Between a robot's lower arm and forearm, this housing carries one elbow drive and three wrist motors, and its weight loads two joints. From the elbow axis (x forward, z up, y left of the forearm's plane, mm), the elbow reducer seats at y = −135 with a 330 pilot and 24 M12 on 365, and its motor at y = −45 with a 114.3 pilot and four M12 on 200. The forearm bolts on at x = 255, z = 230: pilot 120, twelve M12 on 208. The wrist motors, with 110 pilots and four M8 on 145, drive gears on the forearm's axis from 78 mm away, at 142°, 38° and −70° from y toward z, from behind. A 35 mm bearing on that axis ends at x = 154. A 50 mm stop pin stands at 260 mm radius, 46° up. The drive peaks at 13,400 N m; 1,000 a year.

Weight decides the material: A356, cast in sand and heat treated to T6. One casting joins a 410 mm drum for the elbow drive to a closed gear case in front of it, so gears and reducer keep their grease apart. As modelled, the gear case and the box for tool wiring have no draft, and their walls would tear the sand whichever way the pattern leaves it. Before pattern and core boxes are made, the cast walls along the draw need 1.2°, or 2.1 mm in every 100, added as metal.

All three wrist motors seat on one plane, x = 120, and are milled in one set-up. Their pilots and the shaft bearing's seat are held within 0.07 mm of position, because the gear backlash depends on them.

The forearm pulls on the gear case, whose rear wall runs into the drum by a 20 mm fillet. M12 threads for reducer and forearm are 28 mm deep, 2.3 diameters, because aluminium threads are weak. The stop pin sits in a bored socket 56 mm deep.

A second cavity under the forearm face, with its own cover seat, is left for tool wiring.

The part in build123d (millimetres):

```python
"""Elbow housing."""

import math
from collections import namedtuple
from functools import cache
from build123d import *

def up(z, x=0, y=0):
    return Plane((x, y, z), (1, 0, 0), (0, 0, 1))


def right(y, x=0, z=0):
    return Plane((x, y, z), (1, 0, 0), (0, -1, 0))


def left(y, x=0, z=0):
    return Plane((x, y, z), (1, 0, 0), (0, 1, 0))


def front(x, y=0, z=0):
    return Plane((x, y, z), (0, 1, 0), (1, 0, 0))


def rear(x, y=0, z=0):
    return Plane((x, y, z), (0, 1, 0), (-1, 0, 0))


def polar(r, angle):
    return r * math.cos(math.radians(angle)), r * math.sin(math.radians(angle))


def ring(pcd, count, start=0):
    return [polar(pcd / 2, start + 360 * k / count) for k in range(count)]


def groups(pcd, middles, count, step):
    return [polar(pcd / 2, middle + step * (k - (count - 1) / 2)) for middle in middles for k in range(count)]


def grid(xs, ys):
    return [(x, y) for x in xs for y in ys]


def four(x, y):
    return grid((-x, x), (-y, y))


def oblong(x0, x1, y0, y1, r=0):
    return [(x0, y0, r), (x1, y0, r), (x1, y1, r), (x0, y1, r)]


def mirrored(points):
    """A whole outline from its half above the x axis."""
    return points + [(p[0], -p[1], *p[2:]) for p in reversed(points) if p[1]]


STOCK = 4
LEAD_IN = 0.8
EDGE_BREAK = 0.5
DRILL_POINT, JIG_POINT = 140, 118
PITCH = {3: 0.5, 4: 0.7, 5: 0.8, 6: 1, 8: 1.25, 10: 1.5, 12: 1.75, 16: 2, 20: 2.5, 24: 3}
GREASE_PITCH = 1  # M10 x 1 of DIN 71412 nipples and DIN 908 plugs
CENTRE = [(0, 0)]
Land = namedtuple("Land", "name plane d inner spigot stock", defaults=(0, 0, STOCK))  # a round face; a spigot of that height stays inside it
Undercut = namedtuple("Undercut", "name plane d")  # a round face under an overhang
Bore = namedtuple("Bore", "name plane d depth cored lead", defaults=(0, LEAD_IN))
Pad = namedtuple("Pad", "name plane length width r stock", defaults=(25, STOCK))  # a flat, pocket or keyway; the plane is its floor
Root = namedtuple("Root", "name plane d inner r length")  # a flange's face, turned in one sweep with the fillet and the tube that stands on it
Rim = namedtuple("Rim", "name plane d")  # the broken outer edge of a turned face
Holes = namedtuple("Holes", "name plane points d depth kind counterbore pitch", defaults=("drill", None, 0))  # counterbore: diameter, height over the plane; pitch: of a fine thread
Key = namedtuple("Key", "width height depth")  # DIN 6885; depth in the shaft
ELBOW_OFFSET = 230
Motor = namedtuple("Motor", "frame flange pilot pcd screw shaft reach key end_screw rotor stator brake cap_d cap o_ring")
MAIN_MOTOR = Motor(180, 20, 114.3, 200, 12, 35, 64, Key(10, 8, 5), 10, 104, 200, 248, 110, 290, 128)
WRIST_MOTOR = Motor(120, 12, 110, 145, 8, 22, 45, Key(6, 6, 3.5), 8, 70, 130, 170, 104, 198, 113)
PILOT_HEIGHT = 3
RUNNING = 0.1
SLIDE = 0.01
Reducer = namedtuple("Reducer", "ratio case carrier face case_holes carrier_holes seal o_ring case_hole carrier_hole dowel")  # seal: bore, outside, width, z; holes: diameter, from z, to z
Dowel = namedtuple("Dowel", "d length point play", defaults=(RUNNING,))  # pressed in to half its length
MAIN = Reducer(192, [(132.55, -50), (164, -50), (164.98, -49), (164.98, 0), (197.5, 0), (197.5, 30), (165, 30), (165, 60), (145, 60), (145, 48), (132.55, 48), (132.55, 25), (122, 25), (122, -20), (132.55, -20)],
               [(28.5, -56), (132.48, -56), (132.48, -20.05), (120, -20.05), (120, 25.05), (132.48, 25.05), (132.48, 77), (131.5, 78), (0, 78), (0, 12), (28.5, 12)],
               78, ring(365, 24, 7.5), groups(215, (90, 210, 330), 6, 16), (265, 290, 12, 48), 336, (13.5, 0, 30), (16, 48, 78), Dowel(12, 30, (0, -107.5), 0.2))
PILOT_PLAY = 0.02  # puts the large pilots well inside H7


def dowel_seat(plane, dowel):
    return Holes("dowel seat, H7", plane, [dowel.point], dowel.d, dowel.length / 2, "ream")


def gauge_hole(plane, depth=8):
    """One of two across a joint, which stand parallel at the axis's zero and then take the mastering gauge's pins."""
    return Holes("gauge hole, H7", plane, CENTRE, 6, depth, "jig ream")


def grease_way(name, plane, points, depth, counterbore=None):
    return Holes(name, plane, points, 10, depth, "tap", counterbore, GREASE_PITCH)


def main_reducer_seat(seat):
    """The motor's pilot is bored through from the reducer's side, so that the two run in line."""
    return [Bore("reducer pilot", seat, 330 + PILOT_PLAY, 51, 322), Bore("motor pilot", seat.offset(-59), MAIN_MOTOR.pilot, 36, 106, 0), Holes("reducer screws", seat, MAIN.case_holes, 12, 28, "tap")]


def motor_seat(name, plane, motor, cored=0):
    """Without a cored hole, the pilot is there already and gets only its lead-in."""
    return [Bore(f"{name} pilot", plane, motor.pilot, PILOT_HEIGHT + 1 if cored else LEAD_IN, cored), Holes(f"{name} screws", plane, ring(motor.pcd, 4, 45), motor.screw, 1.75 * motor.screw, "tap")]


MOTOR_GAP = 90
REDUCER_ROOM = [(0, 40), (161, 40), (161, -51), (140, -51), (138, -59, 4), (53, -59), (53, -110), (0, -110)]
ELBOW_Y = -135  # the axis 3 reducer's seat
ELBOW_STOP_RADIUS = 260
ELBOW_STOP_ANGLE = 46
ELBOW_SEAT, MOTOR_3_SEAT = right(ELBOW_Y), left(ELBOW_Y + MOTOR_GAP)
ELBOW_DRUM = [(0, STOCK), (204, STOCK), (205, -36, 10), (176, -70, 16), (122, -80, 6), (118, -MOTOR_GAP - STOCK), (0, -MOTOR_GAP - STOCK)]
DRUM_FILLET = 20  # where the gear case's rear wall pulls on the drum
CASE_REAR, CASE_FRONT, JUNCTION_X, JUNCTION_Y = 120, 255, 276, -16
WHEEL_TEETH = 48
PINION_TEETH = 30
TRANSFER_MODULE = 2
TRANSFER_CENTRES = TRANSFER_MODULE * (WHEEL_TEETH + PINION_TEETH) / 2
MOTOR_ANGLES = {4: 142, 5: 38, 6: -70}
MOTOR_SPOTS = {axis: (polar(TRANSFER_CENTRES, angle)[0], ELBOW_OFFSET + polar(TRANSFER_CENTRES, angle)[1]) for axis, angle in MOTOR_ANGLES.items()}
ELBOW_WEB = [(40, -190), (262, -160, 20), (262, -60), (40, -60)]
FOREARM_SEAT = front(CASE_FRONT, 0, ELBOW_OFFSET)
FOREARM_BOLTS, FOREARM_DOWEL = ring(208, 12, 15), Dowel(8, 20, (104, 0))
GEAR_ROOM = oblong(-108, 108, 106, 324, 30)
JUNCTION_HOLES = Holes("cover screws", front(JUNCTION_X, JUNCTION_Y), four(98, 76), 6, 12, "tap")  # the box behind is left empty for the tool's wiring
ELBOW_BRACKET_HOLES = Holes("bracket screws", right(ELBOW_Y, 165, 255), [(-22, 55), (23, 55), (23, 13)], 8, 13, "tap")
STOP_SOCKET = Bore("stop socket", right(ELBOW_Y, *polar(ELBOW_STOP_RADIUS, ELBOW_STOP_ANGLE)), 50, 56, 42)
STOP_THREAD = Holes("stop thread", STOP_SOCKET.plane.offset(-STOP_SOCKET.depth), CENTRE, 10, 18, "tap")
ELBOW_NIPPLES = [grease_way("gear case grease inlet", up(340, 178), CENTRE, 21, (20, 6)), grease_way("axis 3 grease inlet", MOTOR_3_SEAT, [(0, 104)], 35)]
CASE_OUTLET = grease_way("gear case outlet", left(126, 180, 156), CENTRE, 22, (20, 6))
INNER_SEAT = Bore("inner shaft bearing seat", front(153, 0, ELBOW_OFFSET), 35 + SLIDE, 9, 0, 1.5)
ELBOW_GAUGE = gauge_hole(rear(-ELBOW_DRUM[2][0], -122))
ELBOW_CUTS = [
    Land("reducer face", ELBOW_SEAT, 420, 316), Pad("bracket pad", right(ELBOW_Y, 172, 235), 130, 220), *main_reducer_seat(ELBOW_SEAT), ELBOW_BRACKET_HOLES, STOP_SOCKET, STOP_THREAD,
    Land("motor 3 face", MOTOR_3_SEAT, 244, 70), *motor_seat("motor 3", MOTOR_3_SEAT, MAIN_MOTOR), ELBOW_NIPPLES[1], CASE_OUTLET,
    Land("forearm face", FOREARM_SEAT, 244, 104), Bore("forearm pilot", FOREARM_SEAT, 120, 30, 112), INNER_SEAT,
    Bore("inner ring relief", front(144, 0, ELBOW_OFFSET), 29, 2, 0, 0), Pad("cover face", JUNCTION_HOLES.plane, 250, 205), JUNCTION_HOLES,
    Holes("forearm screws", FOREARM_SEAT, FOREARM_BOLTS, 12, 28, "tap"), dowel_seat(FOREARM_SEAT, FOREARM_DOWEL),
    Pad("upper motor face", rear(CASE_REAR, 0, MOTOR_SPOTS[4][1]), 270, 138), Pad("lower motor face", rear(CASE_REAR, *MOTOR_SPOTS[6]), 136, 136),
    *[cut for axis, spot in MOTOR_SPOTS.items() for cut in motor_seat(f"motor {axis}", rear(CASE_REAR, *spot), WRIST_MOTOR, 70)],
    ELBOW_NIPPLES[0], Holes("accessory threads", up(360, 226), grid((0,), (-30, 30)), 8, 14, "tap", (16, 4))]
ROOT_D = 234


def path(points):
    """The closed line round the corners, as (from, to) for a straight and (from, through, to) for an arc."""
    turns = []
    for before, corner, after in zip(points[-1:] + points[:-1], points, points[1:] + points[:1]):
        here = Vector(*corner[:2])
        if len(corner) < 3 or not corner[2]:
            turns.append((here,))
            continue
        a, b = (Vector(*before[:2]) - here).normalized(), (Vector(*after[:2]) - here).normalized()
        half = math.acos(a.dot(b)) / 2
        run, rise = corner[2] / math.tan(half), corner[2] / math.sin(half) - corner[2]
        turns.append((here + a * run, here + (a + b).normalized() * rise, here + b * run))
    steps = []
    for turn, following in zip(turns, turns[1:] + turns[:1]):
        if len(turn) == 3:
            steps.append(turn)
        if (following[0] - turn[-1]).length > 1e-6:
            steps.append((turn[-1], following[0]))
    return steps


def outline(points):
    return Face(Wire([Edge.make_line(*step) if len(step) == 2 else Edge.make_three_point_arc(*step) for step in path(points)]))


def disc(d, x=0, y=0):
    return Pos(x, y) * Face(Wire.make_circle(d / 2))


def spots(plane, points, z=0):
    return [plane.location * Pos(x, y, z) for x, y in points]


def spin(profile, plane=Plane.XY, mode=Mode.ADD):
    """Revolves a profile (radius, z) about the plane's normal."""
    revolve(plane.location * Plane.XZ.location * outline(profile), Axis(plane.origin, plane.z_dir), mode=mode)


def slab(points, plane, height, mode=Mode.ADD):
    extrude(plane.location * outline(points), height, plane.z_dir, mode=mode)


def rod(d, plane, height, mode=Mode.ADD):
    extrude(plane.location * disc(d), height, plane.z_dir, mode=mode)


def inset(points, by):
    """The outline moved inward."""
    flat = [Vector(*p[:2]) for p in points]
    way = math.copysign(1, sum(a.cross(b).Z for a, b in zip(flat, flat[1:] + flat[:1])))
    moved = []
    for before, here, after, corner in zip(flat[-1:] + flat[:-1], flat, flat[1:] + flat[:1], points):
        a, b = (Vector(0, 0, way).cross(step.normalized()) for step in (here - before, after - here))
        there = here + (a + b) * (by / (1 + a.dot(b)))
        moved.append((there.X, there.Y, *corner[2:]))
    return moved


def boss(points, plane, height, edge=0, draft=0, both_edges=False, mode=Mode.ADD):
    """A cast block that stands on the plane, with a rounded top edge. Draft is optional, and this part's blocks have none yet."""
    with BuildPart() as block:
        loft([outline(points), Pos(0, 0, height) * outline(inset(points, height * math.tan(math.radians(draft))))], ruled=True) if draft else slab(points, Plane.XY, height)
        if edge:
            rims = block.edges().group_by(Axis.Z)
            fillet(rims[-1] + rims[0] if both_edges else rims[-1], edge)
    add(plane.location * block.part, mode=mode)


def blend(part, radius, *middles):
    """Rounds the inside corners of a casting whose edges have these middles."""
    fillet([min(part.edges(), key=lambda edge: (edge @ 0.5 - Vector(middle)).length) for middle in middles], radius)


def tap_drill(holes):
    """Diameter and full depth of the drilled hole."""
    if holes.kind == "tap":
        pitch = holes.pitch or PITCH[holes.d]
        return round(holes.d - pitch + 1e-6, 1), holes.depth + 2 * pitch
    return {"ream": (holes.d - 0.3, holes.depth + 2), "jig ream": (holes.d - 0.3, holes.depth)}.get(holes.kind, (holes.d, holes.depth))


def drill_cone(d, angle=DRILL_POINT):
    return d / 2 / math.tan(math.radians(angle / 2))


def drill(holes):
    core, deep = tap_drill(holes)
    mouth = [(0, holes.counterbore[1]), (holes.counterbore[0] / 2, holes.counterbore[1]), (holes.counterbore[0] / 2, 0)] if holes.counterbore else [(0, 0)]
    below = [(core / 2, -z) for z in sorted({holes.depth, deep}) if core < holes.d]
    tip = deep + drill_cone(core, JIG_POINT if holes.kind.startswith("jig") else DRILL_POINT)
    with BuildPart() as hole:
        spin(mouth + [(holes.d / 2, 0), (holes.d / 2, -holes.depth)] + below + [(0, -tip)])
    add([place * hole.part for place in spots(holes.plane, holes.points)], mode=Mode.SUBTRACT)


def arc_slot(pcd, middle, span, width):
    a, b, near, far = middle - span / 2, middle + span / 2, (pcd - width) / 2, (pcd + width) / 2
    tips = [Vector(polar(pcd / 2, end)) + Vector(polar(width / 2, end + turn)) for end, turn in ((a, -90), (b, 90))]
    arcs = [(polar(far, a), polar(far, middle), polar(far, b)), (polar(far, b), tips[1], polar(near, b)), (polar(near, b), polar(near, middle), polar(near, a)), (polar(near, a), tips[0], polar(far, a))]
    return Face(Wire([Edge.make_three_point_arc(*arc) for arc in arcs]))


def machine(cuts):
    """Takes the machined features off the part that is being built."""
    for cut in cuts:
        if isinstance(cut, Holes):
            drill(cut)
        elif isinstance(cut, Bore):
            r = cut.d / 2
            mouth = [(r, -cut.lead), (r + cut.lead, 0)] if cut.lead else [(r, 0)]
            spin([(0, -cut.depth), (r, -cut.depth), *mouth, (0, 0)], cut.plane, Mode.SUBTRACT)
        elif isinstance(cut, Land):
            r, top = cut.inner / 2, cut.spigot or cut.stock
            edge = [(r - LEAD_IN, top), (r, top - LEAD_IN)] if cut.spigot else [(r, top)]
            spin([(r, 0), (cut.d / 2, 0), (cut.d / 2, top), *edge], cut.plane, Mode.SUBTRACT)
        elif isinstance(cut, Root):
            spin([(cut.inner / 2, 0, cut.r), (cut.d / 2, 0), (cut.d / 2, cut.length), (cut.inner / 2, cut.length)], cut.plane, Mode.SUBTRACT)
        elif isinstance(cut, Rim):
            r = cut.d / 2
            spin([(r - 2 * EDGE_BREAK, EDGE_BREAK), (r + EDGE_BREAK, -2 * EDGE_BREAK), (r + EDGE_BREAK, EDGE_BREAK)], cut.plane, Mode.SUBTRACT)
        elif isinstance(cut, Undercut):
            rod(cut.d, cut.plane, STOCK, Mode.SUBTRACT)
        elif isinstance(cut, Pad):
            slab(oblong(-cut.length / 2, cut.length / 2, -cut.width / 2, cut.width / 2, cut.r), cut.plane, cut.stock, Mode.SUBTRACT)
        else:
            extrude([cut.plane.location * arc_slot(cut.pcd, middle, cut.span, cut.width) for middle in cut.middles], cut.stock, cut.plane.z_dir, mode=Mode.SUBTRACT)


@cache
def elbow_skin():
    with BuildPart() as part:
        boss(oblong(-128, 128, 86, 342, 22), front(CASE_REAR + 4), 110, 8)
        boss(oblong(JUNCTION_Y - 111, JUNCTION_Y + 111, -90, 90, 16), rear(JUNCTION_X + STOCK), 150, 8)
        spin(ELBOW_DRUM, ELBOW_SEAT)
        rod(ROOT_D, FOREARM_SEAT.offset(-30), 30 + STOCK)
        boss(ELBOW_WEB, right(-104), 26, 5, both_edges=True)
        slab(oblong(-124, 124, -61, 61, 14), rear(CASE_REAR + 6, 0, MOTOR_SPOTS[4][1]), 6 + STOCK)
        slab(oblong(-60, 60, -66, 60, 14), rear(CASE_REAR + 6, *MOTOR_SPOTS[6]), 6 + STOCK)
        slab(oblong(126, 222, 140, 324, 12), right(-112), -112 - ELBOW_Y + STOCK)
        boss(oblong(214, 238, -48, 48, 8), up(325), 37, 3)
        blend(part, 8, (234, -61, 130), (214, 0, 342), (238, 0, 347))
        blend(part, 4, (130, -58, 41))
        blend(part, 4, (124, -33, 160))
        blend(part, DRUM_FILLET, (124, -82, 133))
    return part.part


@cache
def elbow_room():
    with BuildPart() as part:
        boss(oblong(JUNCTION_Y - 90, JUNCTION_Y + 90, -76, 76, 18), rear(JUNCTION_X + 40), 172, 8)
        spin([(0, 0), (216, 0), (216, -40, 10), (182, -82, 16), (0, -92)], ELBOW_SEAT, Mode.SUBTRACT)
        boss(GEAR_ROOM, front(CASE_REAR + 22), 76, 6, both_edges=True)
        spin(ELBOW_DRUM, ELBOW_SEAT, Mode.SUBTRACT)
        slab(mirrored([(0, 44), (STOP_SOCKET.depth + 28, 38, 20)]), front(CASE_REAR, ELBOW_Y, STOP_SOCKET.plane.origin.Z), 110, Mode.SUBTRACT)
        spin([(0, 130), (25, 130), (23, 153), (0, 153)], front(0, 0, ELBOW_OFFSET), Mode.SUBTRACT)
        rod(112, FOREARM_SEAT.offset(-50), 120)
        rod(STOP_SOCKET.cored, STOP_THREAD.plane.offset(STOCK), 70)
        for spot in MOTOR_SPOTS.values():
            rod(70, rear(CASE_REAR + 30, *spot), 70)
        spin(REDUCER_ROOM, ELBOW_SEAT)
    return part.part


with BuildPart() as part:
    add(elbow_skin())
    add(elbow_room(), mode=Mode.SUBTRACT)
    machine(ELBOW_CUTS + [ELBOW_GAUGE])

result = part.part
```
